- Carries one driven wheel of an indoor robot and lets it follow the floor, 5 degrees up and down.
- Datum: the wheel axle's centre for length, the axle's upper flat for height. The axle is 16 mm with flats 14 apart, and lies across the arm.
- A clamp below the axle is drawn up by four M6 screws at ±15 along and ±7 across.
- Pivot: a 10 mm shoulder screw, 150 ahead and 12 up, with 30.6 free between its faces. It runs in two flanged bushes, 12 outside, with flanges 1 thick.
- A coil spring of 24 outside diameter presses down over the axle, with its end 21 up. It gives 149 N at rest and 218 N at full bump.
- A brake of 4 N m sits against the outer side on two M4 screws, ±24 along and 17 up.
- The tyre's middle is 60 outside the arm's. Peak drive torque is 12 N m.
- 400 a year, for left and right.

The tyre runs 60 mm outside the spring, so the arm is twisted by 218 × 0.06 = 13 N m. That calls for a wide pivot more than for a strong beam. A 28 mm wide bar leaves 0.6 mm of end play with both bush flanges and spreads the bushes as far as the screw allows.

The bar is 24 mm high. At the clamp's threads, its weakest section, peak drive torque bends it with 12,000/1,750 = 7 MPa, so aluminium 6061 is ample. It is sawn from bar and milled, which needs no tooling.

The nose is rounded to 12 mm about the pivot, so it keeps its distance from the parts around it as it swings. A pocket 25 across and 3 deep keeps the spring in place and puts its seat at 21. The clamp's M6 threads are 15 deep from below and lie outside the pocket. The brake's holes go right through the width, so one arm serves both sides.

CAD program (build123d, mm):

```python
"""Swing arm."""

from build123d import *

CLEAR = {3: 3.4, 4: 4.5, 5: 5.5, 6: 6.6, 8: 9}  # ISO 273, medium
PITCH = {3: 0.5, 4: 0.7, 5: 0.8, 6: 1, 8: 1.25}  # ISO 261, coarse
BRAKE_SCREWS = [(24, 24), (-24, 24)]
AXLE_FLATS = 14
ARM_W = 28
ARM_H = 24
ARM_TAIL = 32
PIVOT_X = 150
CLAMP_SCREWS = [(x, y) for x in (15, -15) for y in (7, -7)]
BUSH_D = 12
SPRING_D = 24
SPRING_POCKET = 3
UP = (Align.CENTER, Align.CENTER, Align.MIN)
CUT = Mode.SUBTRACT


def rod(d, z0, z1, spots=((0, 0),), plane=Plane.XY, mode=Mode.ADD):
    """Round bosses on the piece in hand."""
    with Locations(*[plane.location * Pos(x, y, z0) for x, y in spots]):
        Cylinder(d / 2, z1 - z0, align=UP, mode=mode)


def bore(d, z0, z1, spots=((0, 0),), plane=Plane.XY):
    rod(d, z0, z1, spots, plane, CUT)


def tapped(d, deep, spots, plane):
    """Blind threads down into a face, each with its deeper core hole."""
    bore(d, -deep, 0, spots, plane)
    bore(round(d - PITCH[d] + 0.01, 1), -deep - 3 * PITCH[d], 0, spots, plane)


UNDERSIDE = Plane((0, 0, 0), (1, 0, 0), (0, 0, -1))
M6_DEEP = 15
BRAKE_HOLES = [(x, z - AXLE_FLATS / 2) for x, z in BRAKE_SCREWS]  # in the arm

with BuildPart() as arm:
    with BuildSketch(Plane.XZ):
        with Locations((-ARM_TAIL, 0)):
            Rectangle(ARM_TAIL + PIVOT_X, ARM_H, align=Align.MIN)
        with Locations((PIVOT_X, ARM_H / 2)):
            Circle(ARM_H / 2)
            Circle(BUSH_D / 2, mode=CUT)
    extrude(amount=ARM_W / 2, both=True)
    chamfer([e for e in arm.edges().filter_by(GeomType.CIRCLE) if abs(e.radius - BUSH_D / 2) < 0.01], 0.4)
    bore(SPRING_D + 1, ARM_H - SPRING_POCKET, ARM_H)
    tapped(6, M6_DEEP, CLAMP_SCREWS, UNDERSIDE)
    bore(CLEAR[4], -ARM_W, ARM_W, BRAKE_HOLES, Plane.XZ)

result = arm.part
```
